Design the sole that a walking robot lands on, which also has to press a switch at each touchdown. The holder's flange is the datum: it is 42 mm across, and from it stands a plain nose, 20 mm in diameter and 17 mm long. A 5 mm plunger sticks 2 mm out of the nose and closes the switch after 0.3 mm. The floor should be met 31 mm from the flange, and at the same height when the shin leans by 16° or more. Push-off brings 308 N, on dry pavement and indoor floors, and the switch should close at roughly a tenth of that. Eight are needed a year, and a worn one is changed together with its holder.

A foot that leans but must keep its height wants a sphere. I take 40 mm, with its centre 11 mm from the flange, so the floor is always 20 mm from that centre. The ball is cut flat where it sits on the flange.

A 20.1 mm socket, 19 mm deep, is bonded over the nose. It is 2 mm deeper than the nose is long, so its floor just rests on the plunger. That leaves 12 mm of rubber between plunger and ground: the sole gives locally and moves the plunger 0.3 mm, while the nose and flange take the heavy load. I expect the switch to close under about 25 N, which has to be tested.

Natural rubber of 55 Shore A grips well and is soft enough for this. The ball is pressed and vulcanised in a simple two-part mould with a core for the socket.

CAD program (FreeCAD, mm):

```python
"""Ball foot. z runs toward the floor from the back of the holder's flange, so the face that the ball sits on is at z = 5."""

import FreeCAD as App
import Part
from FreeCAD import Vector

SHIN = 378  # knee to the centre of the ball
BALL_D = 40
BOND = 0.1  # added to the nose's diameter, for a bond line of 0.05 all round
TIP_X = (263, 362)
HOLDER_FLANGE = 5
HOLDER_NOSE = 17
NOSE_D = 20
SWITCH_TRAVEL = 2
BALL_SOCKET = HOLDER_FLANGE + HOLDER_NOSE + SWITCH_TRAVEL  # the rubber, of 55 Shore A, rests on the plunger


def disc(d, z0, z1):
    """A cylinder between two heights."""
    return Part.makeCylinder(d / 2, abs(z1 - z0), Vector(0, 0, min(z0, z1)))


centre = SHIN - TIP_X[1]
p = Part.makeSphere(BALL_D / 2, Vector(0, 0, centre))
p = p.cut(disc(BALL_D, centre - BALL_D, HOLDER_FLANGE))
p = p.cut(disc(NOSE_D + BOND, HOLDER_FLANGE, BALL_SOCKET))

result = p
Part.show(result)
```
